A cable chain brings tubes and a sensor lead to the top of a robot's moving arm. Its last link must be held there, just behind the arm, and the lines led round to a duct on the arm's outer face.

Datum: the arm's outer face; u rearward from the arm's middle, v down from the chain's last pin.
- Arm: back face at u = 16, wall 4 mm, M4 threads at u = -1, v = 4, 40, 75 and 160.
- Chain bracket: 36 mm wide about u = 46, its floor from v = 7 to 44, lying against the plane of the arm's outer face from inside; M4 screws from inside at v = 26 and 38.
- Duct: opens upward at v = 223, about u = 2.
- Lines: three tubes of 6 mm, one of 4 mm, one 4 mm lead. They must not tug at the chain or rub.
- Load: 30 N downward at the chain, reversing.
- Build 300 a year.

The chain's bracket lies in the same plane as the arm's outer face, so one flat sheet can sit on the arm and carry on behind it. I use 2 mm DC01, laser-cut, bent and painted, with four M4 screws into the arm.

The chain pulls 47 mm behind the screws, which makes 1.4 N m. Spread over 156 mm of screw spacing that is under 10 N a screw, besides each one's 7.5 N share of the pull itself. Sideways the sheet is stiff enough by itself: behind the arm it is 102 mm high, and the same 30 N, 47 mm from the screws, would bend it by under 0.1 mm. Its rear edge is bent into a 24 mm lip, which keeps that edge straight but adds nothing to the sheet's hold at the arm.

The lines leave the chain on the inner side and have to cross to the outer one. A notch 27 mm wide, open at the bottom, lets them through just behind the arm. The arm covers 9 mm of it, and the 18 mm left are too few for all five lines abreast, which take 26 mm, so they cross in two bundles, one below the other. Being open, the notch lets the bracket come off without drawing the lines out. Above it, slots take cable ties, so a tug ends at the sheet and not in the chain. Only the lower two serve, as the chain's bracket covers the top one: each tie goes out through one and back through the other, slantwise across the lines.

The notch's edges are laser-cut steel with only paint over them, and bare lines would rub on them. So each bundle is wound in spiral wrap from the ties to the duct, turn against turn; with a 1 mm wrap, two 6 mm tubes and a 4 mm line are 14 mm across and still pass the 18 mm.

Two millimetres is too thin for M4 threads, so the chain's screws go into two clinch nuts.

The part in CadQuery (millimetres):

```python
"""Head bracket, in the robot's coordinates: the arm's outer face is at x = 17, u = y + 356, and v = 1440 - z, as z points up."""

import math
import cadquery as cq

CLEAR = {3: 3.4, 4: 4.5, 5: 5.5, 6: 6.6, 8: 9, 10: 11, 12: 14}
CLINCH_HOLE = 5.4
EG20 = dict(series="EG", block="CA", size=20, high=15.5, screw=5, sink=(9.5, 8.5), total=28, wide=42, long=69, holes=(32, 32), deep=7, kg_m=2.08, grams=240)
EG15 = dict(series="EG", block="CA", size=15, high=12.5, screw=4, sink=(7.5, 5.3), total=24, wide=34, long=57, holes=(26, 26), deep=6, kg_m=1.25, grams=150)
CROSS_X = (-165, -95)
SADDLE_X = (CROSS_X[1] + EG15["total"], CROSS_X[1] + EG15["total"] + 20)
ARM_W = 40
ARM_LEFT = SADDLE_X[1] + EG20["total"]
ARM_RIGHT = ARM_LEFT + ARM_W
HEAD_SCREWS = [(ARM_RIGHT, -357, z) for z in (1280, 1365, 1400, 1436)]
LIFT_CHAIN_Y = -310
BOX_T = 2
CHAIN_SCREW_XS = (26, 38)
CHAIN_START_Z = 750
CHAIN_REACH = 690  # how far along the start's x the far pin lies at home


def make_head_bracket():
    top, rear, outer = 1444, LIFT_CHAIN_Y + 22, ARM_RIGHT + BOX_T
    sheet = cq.Workplane("YZ", origin=(ARM_RIGHT, 0, 0))

    # the lines cross its notch in spiral wrap
    plate = (
        sheet.polyline([(-366, 1270), (-349, 1270), (-349, 1342), (-322, 1342), (-322, 1268), (-312, 1268), (rear, 1332), (rear, top), (-366, top)])
        .close()
        .extrude(BOX_T)
    )
    plate = plate.edges("|X").filter(lambda e: abs(e.Center().z - 1342) < 0.1).fillet(5)
    plate = plate.edges("|X").filter(lambda e: e.Center().z < 1300 or e.Center().y < -365.9).fillet(3)

    # flange, bent square from the sheet's rear edge
    bend_x, tip_x = ARM_RIGHT - BOX_T, ARM_RIGHT - 24
    diagonal = BOX_T * math.sqrt(0.5)
    flange = (
        cq.Workplane("XY", origin=(0, 0, 1338))
        .moveTo(ARM_RIGHT, rear)
        .lineTo(outer, rear)
        .threePointArc((bend_x + 2 * diagonal, rear + 2 * diagonal), (bend_x, rear + 2 * BOX_T))
        .lineTo(tip_x, rear + 2 * BOX_T)
        .lineTo(tip_x, rear + BOX_T)
        .lineTo(bend_x, rear + BOX_T)
        .threePointArc((bend_x + diagonal, rear + diagonal), (ARM_RIGHT, rear))
        .close()
        .extrude(top - 1338)
    )

    # slots for cable ties; the chain's bracket covers the top one
    slots = (
        sheet.pushPoints([(LIFT_CHAIN_Y + 2, z) for z in (1428, 1388, 1370)])
        .rect(26, 5)
        .extrude(BOX_T)
        .edges("|X")
        .fillet(2.4)
    )
    screw_holes = sheet.pushPoints([(y, z) for _, y, z in HEAD_SCREWS]).circle(CLEAR[4] / 2).extrude(BOX_T)
    clinch_holes = (
        sheet.pushPoints([(LIFT_CHAIN_Y, CHAIN_START_Z + CHAIN_REACH - x) for x in CHAIN_SCREW_XS])
        .circle(CLINCH_HOLE / 2)
        .extrude(BOX_T)
    )
    return plate.union(flange).cut(slots).cut(screw_holes).cut(clinch_holes)


result = make_head_bracket()
```
